Six plain bearings of one kind serve a flapping-wing robot. Four carry the wings: each sits in a reamed 4.5 mm hole through an aluminium fork leg 4.4 mm thick, and swings on a hardened 3 mm pin through 50 degrees, 5.5 times a second, under up to 100 N. The faces beside the leg clear it by only 0.1 mm. The other two carry the rudder, in 4.8 mm seats 4.4 mm deep in a nylon hub, on a 3 mm screw with light loads. Dry air, an occasional drop of oil. With five robots a year, 30 are needed.

The wing hinge sets the size. The load of 100 N on 3 x 4.4 mm is 7.6 MPa, and the rubbing speed peaks near 0.02 m/s: slow, loaded and reversing, which suits phosphor bronze on a hardened pin. A ball bearing would not fit a 4.5 mm seat round a 3 mm pin.

The bush is 4.4 mm long, flush with the fork leg, because a flange would use up the 0.1 mm beside it. Outside it is 4.53 mm, a 0.03 press in the aluminium. The bore is 3.05 mm, so some running clearance is left after pressing. In the nylon hub the same bush has room for glue, and can be lined up on a mandrel.

It is turned from bar, with outside and bore in one chucking so that they run true. Chamfers of 0.2 mm on both ends lead it into its seat from either side.

The model, in FreeCAD:

```python
"""Hinge bush."""

import FreeCAD as App
import Part
from FreeCAD import Vector

PRESS = 0.03  # interference of a pressed seat
PLAY = 0.05  # running clearance
HINGE_PIN = 3
BUSH_D = 4.5
ROCKER_LEG = 4.4

piece = Part.makeCylinder((BUSH_D + PRESS) / 2, ROCKER_LEG)
rims = [e for e in piece.Edges if isinstance(e.Curve, Part.Circle)]
piece = piece.makeChamfer(0.2, rims)

bore = Part.makeCylinder((HINGE_PIN + PLAY) / 2, ROCKER_LEG + 2, Vector(0, 0, -1))
piece = piece.cut(bore)

result = piece
Part.show(result)
```
